Top housing of a model car's steering servo; it also mounts the servo. Datum: centre of the lower sealing face, z up.

- Body within 20 x 40 mm; the horn turns above z = 17.7.
- Mounting face z = 6.5: four grommets, 4.4 mm neck, on 48 x 10 mm, slipped in from the ends.
- Output, y = 10: bearing 6 x 10 x 3 mm from z = 12.8, O-ring 6 x 0.8 above. Wheel 17.1 mm across up to z = 9.65; its lug, 2 mm wide, radius 7.2, up to z = 12.35, stops 95 degrees either side of +y.
- Flanged bushes, 4.5 mm at y = -1 and 3.4 mm at y = -10, faces at z = 12.55. A 14.5 mm gear turns below the first.
- Plate below at z = 0.85, with corner sockets of radius 1.67 and a rim to z = 2.75.
- 2 mm screws from below, x = ±7.5, y = ±17.5.
- Sealing cord 0.6 mm round a 17.8 x 37.8 mm spigot.
- Label 13.2 x 10.4 mm.
- 2.16 N m on the stop; 410 N on the bearing.
- Mud; 20,000 yearly.

Shaft seats, stops and mounting ears must keep their places to each other, so one moulding in PA6-GF30 forms them all.

The bearing seat is 0.03 mm tight in a stout housing. The O-ring's gland lies above it, behind a 0.6 mm lip, and both go in from below. Ribs tie the bush bosses to the housing, and a cross rib leads the centre pin's load into both side walls.

Two flat abutments stop the lug. They touch it over about 1.9 x 2.3 mm, so 348 N at 6.2 mm radius gives 79 MPa.

Four corner posts reach down to the plate. They take the screws' threads and, 0.03 mm oversize in radius, dowel the cover to the plate. Two ribs stand 0.05 mm above the plate's rim and keep it from lifting.

The ears are 2.5 mm thick, with a sloping rib back to the body. Open throats of 2.8 mm let the grommets in and then hold them. The outside drafts both ways from the ears' underside, where the mould parts.

CAD program (CadQuery, mm):

```python
"""Gear cover."""

from math import cos, radians, sin, tan
import cadquery as cq

WIDTH, LENGTH, CORNER_R = 20, 40, 1.2
BASE_H, MIDDLE_H, COVER_H = 5, 22.3, 17.5
WALL = 1.2  # mouldings
DRAFT = 0.6
INSIDE_R = 0.4  # inside corners of mouldings
FIT = 0.1  # play a side at the case's spigots
LEAD_IN = 0.3
SCREW_INSET = 2.5  # case screws from the sides and ends
SCREW_PILOT_D = 1.75
SCREW_PILOT_L = 8
GLAND_H = 0.45
SEAM_GAP = 0.15
CORNER_INSET = 2.1
SEAT_H = 0.4
SKIRT, LIP_INSET = 1.1, 0.25  # wall at the lower edge, and the tip of its lip
EAR_Z, EAR_T, EAR_SPAN, EAR_R = 6.5, 2.5, 53, 1.5
MOUNT_X, MOUNT_Y, SEAT_D, THROAT = 10, 48, 4.4, 2.8  # standard servo mounting pattern, 48 x 10, for rubber grommets
RIB_T, RIB_H, RIB_L = 1.4, 2.6, 5.6
SHOULDER = [(20, 12.6), (15, 13), (7.5, 16.2), (-6, 13.5), (-20, 10.5)]  # y, z: end, foot of the sweep, crest, arc, end
BAND_W, BAND_H, BAND_DRAFT = 14.8, 16.5, 3
BAND_END_Y, BAND_FRONT_Y, BAND_BACK_Y = 19.6, 18.4, -16.3
COVE_H, COVE_SAG = 3.5, 0.4
LEDGE = [(19.4, 12.6), (18.5, 15.5), (7, 15.5), (-19.4, 12.1)]  # y, z: the step between band and shoulders, from the output end on
LEDGE_FRONT_W, LEDGE_BACK_W, LEDGE_R = 17.4, 16.4, 0.4
EDGE_R, SHOULDER_R, BAND_R = 0.4, 0.9, 0.6
BOSS_D, SHAFT_HOLE_D = 14.4, 6.3
LABEL_W, LABEL_L, LABEL_T, LABEL_R, LABEL_Y, LABEL_GAP = 13.2, 10.4, 0.2, 0.6, -10.5, 0.1
COVER_POST_R, HOUSING_W, STOP_ROOM_D, STOP_INNER_R, STOP_L = 1.7, 13.4, 15, 5.2, 3.3
HOLD_DOWN_Y = 3  # ribs that keep the deck's rim from lifting
RING_ROOM_D = 7.35
RING_ROOM_H = 1.1
RING_LEAD_IN = 0.2
DECK_T = 1.3
DECK_RIM = 1
DECK_RIM_H = 3.2
OUTPUT_Y = 10
STAGES = [(0.3, 10, 44), (0.3, 13, 47), (0.4, 10, 35), (0.5, 11, 33)]  # module, pinion, wheel, from the motor on
WHEEL_FACE = [1, 1.4, 2.4, 4]
SHIFT = 0.4
GEAR_GAP = 0.3
END_PLAY = 0.1
RUN_GAP = 0.05
PIN_CHAMFER = 0.2
PIN_BUSH_D = 4.5
TOWER_BUSH_D = 3.4
BUSH_L = 2.1
BUSH_FLANGE_T = 0.4
BUSH_WALL = 1.5
SEAT_GRIP = 0.03
LUG_W = 2
SWING = 95
BEARING_D = 10
BEARING_W = 3
RELIEF_D = 8.8
RELIEF_H = 0.2
LIP_T = 0.6  # cover over the O-ring
CENTRES = [module * (pinion + wheel) / 2 for module, pinion, wheel in STAGES]
CENTRE_Y = OUTPUT_Y - CENTRES[3]
TOWER_Y = CENTRE_Y - CENTRES[2]
SCREW_X, SCREW_Y = WIDTH / 2 - SCREW_INSET, LENGTH / 2 - SCREW_INSET
REBATE_H = GLAND_H - SEAM_GAP
MIDDLE_Z = BASE_H + SEAM_GAP
DECK_Z = MIDDLE_Z + MIDDLE_H - SEAT_H
COVER_Z = DECK_Z + GLAND_H
RING_ROOM_Z = COVER_Z + COVER_H - LIP_T - RING_ROOM_H
UPPER_BEARING_Z = RING_ROOM_Z - BEARING_W
GEAR_TOP = UPPER_BEARING_Z - GEAR_GAP - RUN_GAP
WHEEL_3_Z = GEAR_TOP - WHEEL_FACE[2]
COVER_BUSH_Z = GEAR_TOP + END_PLAY


def level(z, y=0):
    return cq.Workplane("XY", origin=(0, y, z))


def widening(height, angle=DRAFT):
    """What a drafted face gains a side over that height."""
    return height * tan(radians(angle))


def tip_diameter(module, teeth, shift):
    return module * (teeth + 2 + 2 * shift)


def rounded_rectangle(width, length, radius):
    return cq.Sketch().rect(width, length).vertices().fillet(radius)


def turned(profile, x, y, z):
    """A round body standing on that point; profile lists its radius and height from the foot up."""
    return (
        cq.Workplane("XZ", origin=(x, y, z))
        .polyline([(0, 0), *profile, (0, profile[-1][1])])
        .close()
        .revolve(360, (0, 0, 0), (0, 1, 0))
    )


def case_outline(inset):
    """The case's plan drawn in by inset."""
    return rounded_rectangle(WIDTH - 2 * inset, LENGTH - 2 * inset, max(CORNER_INSET - inset, INSIDE_R))


def corner_blocks(radius):
    """The four corners of the plan, reaching that far inside the case screws."""
    size = 2 * (SCREW_INSET + radius)
    return cq.Sketch().rarray(WIDTH, LENGTH, 2, 2).rect(size, size).reset().vertices().fillet(radius)


def above_shoulders(drop=0):
    """All that lies above the cover's shoulders."""
    end, foot, crest, middle, back = [(y, z - drop) for y, z in SHOULDER]
    arc = cq.Edge.makeThreePointArc(cq.Vector(*back), cq.Vector(*middle), cq.Vector(*crest))
    flat = (cq.Vector(*end) - cq.Vector(*foot)).normalized()
    return (
        cq.Workplane("YZ")
        .moveTo(*back)
        .threePointArc(middle, crest)
        .spline([foot], tangents=[arc.tangentAt(1), flat], includeCurrent=True)
        .lineTo(*end)
        .lineTo(end[0] + 1, end[1])
        .lineTo(end[0] + 1, COVER_H)
        .lineTo(back[0] - 1, COVER_H)
        .lineTo(back[0] - 1, back[1])
        .close()
        .extrude(WIDTH, both=True)
    )


def cover_band(wall=0):
    """The raised band along the cover's top, or with wall the room under it."""
    top, foot = BAND_H - wall, EAR_Z + EAR_T
    end, front, back = BAND_END_Y - wall, BAND_FRONT_Y - wall, BAND_BACK_Y + wall
    foot_x = BAND_W / 2 - wall + widening(top - foot, BAND_DRAFT)
    top_x = foot_x - widening(COVER_H - foot, BAND_DRAFT)
    section = (
        cq.Workplane("XZ")
        .polyline([(-foot_x, foot), (foot_x, foot), (top_x, COVER_H), (-top_x, COVER_H)])
        .close()
        .extrude(LENGTH, both=True)
    )
    band = (
        cq.Workplane("YZ")
        .moveTo(back, top)
        .lineTo(front, top)
        .lineTo(end, SHOULDER[0][1] - wall)
        .lineTo(end + 0.1, foot)
        .lineTo(-end - 0.1, foot)
        .lineTo(-end, top - COVE_H)
        .sagittaArc((back, top), -COVE_SAG)
        .close()
        .extrude(WIDTH / 2, both=True)
        .intersect(section)
    )
    if not wall:
        band = band.edges().filter(lambda e: e.Center().z > foot + 0.1 and abs(e.Center().x) > 1).fillet(BAND_R)
    return band


def cover_ledge():
    """The rounded step along each side of the band; it sinks into the shoulders beside the boss."""
    foot = EAR_Z + EAR_T
    side_view = (
        cq.Workplane("YZ")
        .polyline([(LEDGE[0][0] + 0.1, foot), *LEDGE, (LEDGE[-1][0] - 0.1, foot)])
        .close()
        .extrude(WIDTH / 2, both=True)
    )
    return (
        level(foot)
        .polyline([
            (LEDGE_BACK_W / 2, -LENGTH / 2),
            (LEDGE_FRONT_W / 2, LENGTH / 2),
            (-LEDGE_FRONT_W / 2, LENGTH / 2),
            (-LEDGE_BACK_W / 2, -LENGTH / 2),
        ])
        .close()
        .extrude(COVER_H - foot, taper=BAND_DRAFT)
        .intersect(side_view)
        .edges()
        .filter(lambda e: e.Center().z > foot + 0.1 and abs(e.Center().x) > 1)
        .fillet(LEDGE_R)
    )


def cover_room():
    """The gear chamber inside the cover."""
    ceiling, bush_face = UPPER_BEARING_Z - COVER_Z, COVER_BUSH_Z + BUSH_FLANGE_T - COVER_Z
    post_foot, stop_foot = DECK_T - GLAND_H, WHEEL_3_Z - COVER_Z
    wheel_room = tip_diameter(STAGES[2][0], STAGES[2][2], -SHIFT) / 2 + GEAR_GAP
    room = (
        level(0)
        .placeSketch(case_outline(SKIRT))
        .extrude(BAND_H, taper=DRAFT)
        .cut(above_shoulders(WALL))
        .union(cover_band(WALL))
    )
    for y, radius in ((OUTPUT_Y, STOP_ROOM_D / 2), (CENTRE_Y, wheel_room)):  # room for the stop and the third wheel
        height = ceiling - EAR_Z
        room = room.union(turned([(radius + widening(height), 0), (radius, height)], 0, y, EAR_Z))
    # bearing housing
    corner_r = HOUSING_W / 2 / cos(radians(22.5))
    corner_angles = [radians(22.5 + 45 * i) for i in range(8)]
    room = room.cut(
        level(COVER_H, OUTPUT_Y)
        .polyline([(corner_r * cos(a), corner_r * sin(a)) for a in corner_angles])
        .close()
        .extrude(ceiling - COVER_H, taper=DRAFT)
    ).cut(
        level(COVER_H, OUTPUT_Y + LENGTH / 4)
        .rect(HOUSING_W / 3, LENGTH / 2)
        .extrude(ceiling - COVER_H, taper=DRAFT)
    )
    # bosses for the bushes, tied to the housing by a rib; a cross rib leads the centre pin's load into both side walls
    boss_h = COVER_H - bush_face
    room = room.cut(
        level(bush_face)
        .moveTo(0, TOWER_Y).circle(TOWER_BUSH_D / 2 + BUSH_WALL).extrude(boss_h)
        .moveTo(0, (TOWER_Y + CENTRE_Y) / 2).rect(WALL, CENTRE_Y - TOWER_Y).extrude(boss_h)
        .moveTo(0, CENTRE_Y).circle(PIN_BUSH_D / 2 + BUSH_WALL).extrude(boss_h)
        .moveTo(0, (CENTRE_Y + OUTPUT_Y) / 2).rect(2 * WALL, OUTPUT_Y - CENTRE_Y).extrude(boss_h)
        .moveTo(0, CENTRE_Y).rect(WIDTH, BUSH_WALL).extrude(boss_h)
    )
    # screw posts
    room = room.cut(
        level(COVER_H)
        .placeSketch(corner_blocks(COVER_POST_R + widening(COVER_H - post_foot)))
        .extrude(post_foot - COVER_H, taper=DRAFT)
    )
    # ribs that hold down the deck's rim
    room = room.cut(
        level(COVER_H)
        .pushPoints([(-WIDTH / 2, HOLD_DOWN_Y), (WIDTH / 2, HOLD_DOWN_Y)])
        .rect(2 * (SKIRT + FIT + DECK_RIM), WALL + 2 * widening(COVER_H))
        .extrude(DECK_RIM_H - GLAND_H + RUN_GAP - COVER_H, taper=DRAFT)
    )
    # abutments for the stop lug
    for side in (-1, 1):
        room = room.cut(
            level(COVER_H, OUTPUT_Y)
            .moveTo((STOP_INNER_R + WIDTH / 2) / 2, -side * (LUG_W + STOP_L) / 2)
            .rect(WIDTH / 2 - STOP_INNER_R, STOP_L)
            .extrude(stop_foot - COVER_H)
            .rotate((0, OUTPUT_Y, 0), (0, OUTPUT_Y, 1), 90 - side * SWING)
        )
    return room


seat_z, bush_face = UPPER_BEARING_Z - COVER_Z, COVER_BUSH_Z + BUSH_FLANGE_T - COVER_Z
ears = (
    level(EAR_Z)
    .placeSketch(rounded_rectangle(WIDTH, EAR_SPAN, EAR_R))
    .extrude(EAR_T, taper=DRAFT)
    .faces(">Z")
    .edges()
    .fillet(EDGE_R)
    .cut(level(EAR_Z).rarray(MOUNT_X, MOUNT_Y, 2, 2).circle(SEAT_D / 2).extrude(EAR_T))
    .cut(level(EAR_Z).rarray(MOUNT_X, MOUNT_Y + SEAT_D, 2, 2).rect(THROAT, SEAT_D).extrude(EAR_T))
)
for side in (-1, 1):
    root, top = side * (LENGTH / 2 - 0.5), EAR_Z + EAR_T
    corners = [(root, top), (side * (LENGTH / 2 + RIB_L), top), (root, top + RIB_H)]
    ears = ears.union(cq.Workplane("YZ").polyline(corners).close().extrude(RIB_T / 2, both=True))

plan = rounded_rectangle(WIDTH, LENGTH, CORNER_R)
cover = (
    level(EAR_Z)
    .placeSketch(plan)
    .extrude(BAND_H - EAR_Z, taper=DRAFT)
    .cut(above_shoulders())
    .edges()
    .filter(
        lambda e: e.BoundingBox().zmin > EAR_Z + 1
        and max(abs(e.Center().x) - WIDTH / 2, abs(e.Center().y) - LENGTH / 2) > -1
    )
    .fillet(SHOULDER_R)
    .union(level(EAR_Z).placeSketch(plan).extrude(-EAR_Z - REBATE_H, taper=DRAFT))
)
# rebate for the seam ring, bevelled to make its lip stout
cover = cover.cut(level(-REBATE_H).placeSketch(case_outline(LIP_INSET)).extrude(REBATE_H, taper=45))
cover = (
    cover.union(ears)
    .union(cover_ledge())
    .union(cover_band())
    .union(level(BAND_H - 1, OUTPUT_Y).circle(BOSS_D / 2).extrude(COVER_H - BAND_H + 1))
    .faces(">Z")
    .edges()
    .fillet(EDGE_R)
)
label = rounded_rectangle(LABEL_W + 2 * LABEL_GAP, LABEL_L + 2 * LABEL_GAP, LABEL_R + LABEL_GAP)
cover = cover.cut(level(BAND_H, LABEL_Y).placeSketch(label).extrude(-LABEL_T))
cover = cover.cut(cover_room())

# bearing seat and O-ring gland
seat_r = (BEARING_D - SEAT_GRIP) / 2
gland_z = BEARING_W + RELIEF_H
cover = cover.cut(
    turned(
        [
            (seat_r + LEAD_IN, 0),
            (seat_r, LEAD_IN),
            (seat_r, BEARING_W),
            (RELIEF_D / 2, BEARING_W),
            (RELIEF_D / 2, gland_z),
            (RING_ROOM_D / 2 + RING_LEAD_IN, gland_z),
            (RING_ROOM_D / 2, gland_z + RING_LEAD_IN),
            (RING_ROOM_D / 2, BEARING_W + RING_ROOM_H),
            (SHAFT_HOLE_D / 2, BEARING_W + RING_ROOM_H),
            (SHAFT_HOLE_D / 2, COVER_H),
        ],
        0, OUTPUT_Y, seat_z,
    )
)
for y, seat_d in ((CENTRE_Y, PIN_BUSH_D), (TOWER_Y, TOWER_BUSH_D)):
    bush_seat = [(seat_d / 2 + PIN_CHAMFER, 0), (seat_d / 2, PIN_CHAMFER), (seat_d / 2, BUSH_L)]
    cover = cover.cut(turned(bush_seat, 0, y, bush_face))
pilot = [
    (SCREW_PILOT_D / 2 + LEAD_IN, 0),
    (SCREW_PILOT_D / 2, LEAD_IN),
    (SCREW_PILOT_D / 2 - widening(LEAD_IN), LEAD_IN),
    (SCREW_PILOT_D / 2 - widening(SCREW_PILOT_L), SCREW_PILOT_L),
]
for x in (-SCREW_X, SCREW_X):
    for y in (-SCREW_Y, SCREW_Y):
        cover = cover.cut(turned(pilot, x, y, DECK_T - GLAND_H))

result = cover
```
